- One bar of an open hopper floor that holds golf balls of 42.7 mm and lets grass and water through. The bars lie at 47.5 mm pitch.
- Datum: the front wall, 2 mm stainless. It leans 36° from upright, with its foot to the rear, and the bar falls 5° toward the rear. The bar passes through a slot in it, 12.4 mm wide and 20 mm high, measured along the wall.
- A stainless cross member lies under the bar 319 mm behind the wall; the bar is welded there. The hopper's rear edge follows 20 mm later.
- Ahead of the wall there are 67 mm of room. No end may point forward there, and the bar must not slip back through the slot before it is welded.
- Load: 21 N of balls, doubled for bumps.
- Keep it light: 3,150 a year, 21 in each machine.

Twenty-one of these ride in each hopper, so weight comes first. A 12 × 1 mm tube in 304 weighs about 0.11 kg; solid rod would weigh 0.35 kg. At 47.5 mm pitch it leaves gaps of 35.5 mm, too narrow for a ball.

With 42 N spread over 319 mm, the bending is 42 × 319 / 8 = 1.7 N m. That makes 19 MPa and a sag of 0.2 mm.

The straight part is 342 mm long and runs a little past the weld. In front of the wall the tube turns down by 70° and ends in a 24 mm tail. This one bend points the open end at the ground and keeps the bar from slipping back through the slot. It doesn't set the bar's place: the slot's lower lip lies 16 mm behind the start of the bend, and a bar pushed in until it catches would stick out past the hopper's rear edge. So the welder pushes the bar against a stop, 16 mm behind the middle of the cross member, and lets go. Its radius is 24 mm on the centreline, twice the diameter. Cut, bend once, done: that suits 3,150 a year.

The model, in CadQuery:

```python
"""Floor rod. y runs to the rear along the straight part, from where the bend meets it; z is up, square to the bar.
The front wall's front face crosses the bar's axis at y = 7."""

import math
import cadquery as cq

ROD_D = 12
ROD_WALL = 1
ROD_L = 342
HOOK_R, HOOK_ANGLE, HOOK_L = 24, 70, 24


def bend_point(degrees):
    angle = math.radians(degrees)
    return -HOOK_R * math.sin(angle), HOOK_R * (math.cos(angle) - 1)


path = (
    cq.Workplane("YZ")
    .moveTo(ROD_L, 0)
    .lineTo(0, 0)
    .threePointArc(bend_point(HOOK_ANGLE / 2), bend_point(HOOK_ANGLE))
    .polarLine(HOOK_L, 180 + HOOK_ANGLE)
)

rod = (
    cq.Workplane("XZ", origin=(0, ROD_L, 0))
    .circle(ROD_D / 2)
    .circle(ROD_D / 2 - ROD_WALL)
    .sweep(path)
)

result = rod
```
